- Ties together the lower ends of a sheet-metal pedestal and fastens it to a robot's lid. A camera head stands on top.
- The pedestal's walls are 2 mm aluminium, leaning inward by 8.7°. At the lid they measure 256 mm square outside, with corners bevelled by 12 mm.
- Six M6 screws come from below through the lid's 2 mm sheet, at x -85, 0 and 85 mm, y ±112 mm from the centre. They can't be reached from above.
- A sensor box, 120 x 70 x 36 mm, cables and a hand must pass up through the middle.
- Someone may lift the robot by its pedestal: 525 N upward. A push on the head brings 46 N m fore and aft, or 61 N m sideways.
- One per robot, 60 a year.

The screws come from below, so this piece must hold the threads. Plate 8 mm thick gives M6 a thread of 1.3 diameters. The load is small: lifting gives 525 / 6 = 88 N a screw, and the fore-and-aft push 46 N m / 0.17 m / 2 = 135 N on each corner screw.

It is 5052, which welds to the aluminium walls, and is laser cut, then drilled and tapped. The outline is about 250 mm square with cut corners, so that its upper edge touches the leaning walls from inside. The edge is cut square; at the bottom the walls stand off by 1.2 mm, which leaves a groove for the weld. Only the four flat walls are touched: at the bevelled corners the plate stays 1.5 mm clear at the top and 3.2 mm at the bottom, and the weld must fill that gap.

A window of 224 x 200 mm lets box and hand through. It leaves borders 25 mm wide along the two rows of screws, which run down their middle, and 13 mm on the other sides, where there are none. Left as the laser cuts them, the window's edges would be sharp and could cut the hand or chafe the cables: they are broken by 0.5 mm, above and below, before the plate is welded in.

The model, in build123d:

```python
"""Pedestal foot."""

import math
from build123d import *

SHEET = 2
LID_Z = 404
PEDESTAL_FOOT = 128
PEDESTAL_TOP = 109
PEDESTAL_Z = 529
PEDESTAL_BEVEL = 12
PEDESTAL_LIFT = 0.45
FOOT_PLATE = 8
WINDOW_BREAK = 0.5  # on the window's edges, which a hand and cables pass
PEDESTAL_SCREWS = [(x, y) for y in (-112, 112) for x in (-85, 0, 85)]
UP = (Align.CENTER, Align.CENTER, Align.MIN)


def level(z):
    return Plane.XY.offset(z)


def eased(corners):
    """Start, crown and end of each corner (u, v); a third number rounds the corner, or chamfers it if negative."""
    points, path = [Vector(c[0], c[1]) for c in corners], []
    for k, corner in enumerate(corners):
        here, size = points[k], corner[2] if len(corner) > 2 else 0
        back, on = (points[k - 1] - here).normalized(), (points[(k + 1) % len(points)] - here).normalized()
        half = math.radians(back.get_angle(on)) / 2
        cut = size / math.tan(half) if size > 0 else -size
        path.append((here + back * cut, here + (back + on).normalized() * (size / math.sin(half) - size) if size > 0 else None, here + on * cut))
    return path


def outline(corners, plane=Plane.XY):
    path = eased(corners)
    with BuildSketch(plane) as sketch:
        with BuildLine():
            for k, (start, crown, end) in enumerate(path):
                if (path[k - 1][2] - start).length > 1e-6:
                    Line(path[k - 1][2], start)
                if crown is not None:
                    ThreePointArc(start, crown, end)
                elif (end - start).length > 1e-6:
                    Line(start, end)
        make_face()
    return sketch.sketch


def slab(plane, w, h, r=0, at=(0, 0)):
    with BuildSketch(plane) as sketch:
        with Locations(at):
            RectangleRounded(w, h, r) if r else Rectangle(w, h)
    return sketch.sketch


def posts(plane, spots, d, height, mode=Mode.ADD):
    with Locations(*[plane.location * Pos(*spot) for spot in spots]):
        Cylinder(d / 2, height, align=UP, mode=mode)


def holes(plane, spots, d, depth):
    posts(plane.offset(-depth), spots, d, depth, Mode.SUBTRACT)


PEDESTAL_H = PEDESTAL_Z - LID_Z - PEDESTAL_LIFT
LEAN = math.atan((PEDESTAL_FOOT - PEDESTAL_TOP) / PEDESTAL_H)


def pedestal_half(z):
    return PEDESTAL_TOP + (PEDESTAL_Z - z) * math.tan(LEAN)


def pedestal_plate(z):
    """A plate whose upper edge meets the walls from inside at height z."""
    a = pedestal_half(z) - SHEET / math.cos(LEAN)
    b = a - PEDESTAL_BEVEL - 1
    return outline([(a, -b), (a, b), (b, a), (-b, a), (-a, b), (-a, -b), (-b, -a), (b, -a)])


with BuildPart() as plate:
    extrude(pedestal_plate(LID_Z + FOOT_PLATE), FOOT_PLATE, (0, 0, 1))
    extrude(slab(Plane.XY, 224, 200, 12), FOOT_PLATE, mode=Mode.SUBTRACT)
    chamfer([e for f in plate.faces().filter_by(Plane.XY) for e in f.inner_wires()[0].edges()], WINDOW_BREAK)  # above and below
    holes(level(FOOT_PLATE), PEDESTAL_SCREWS, 6, FOOT_PLATE)

result = plate.part
```
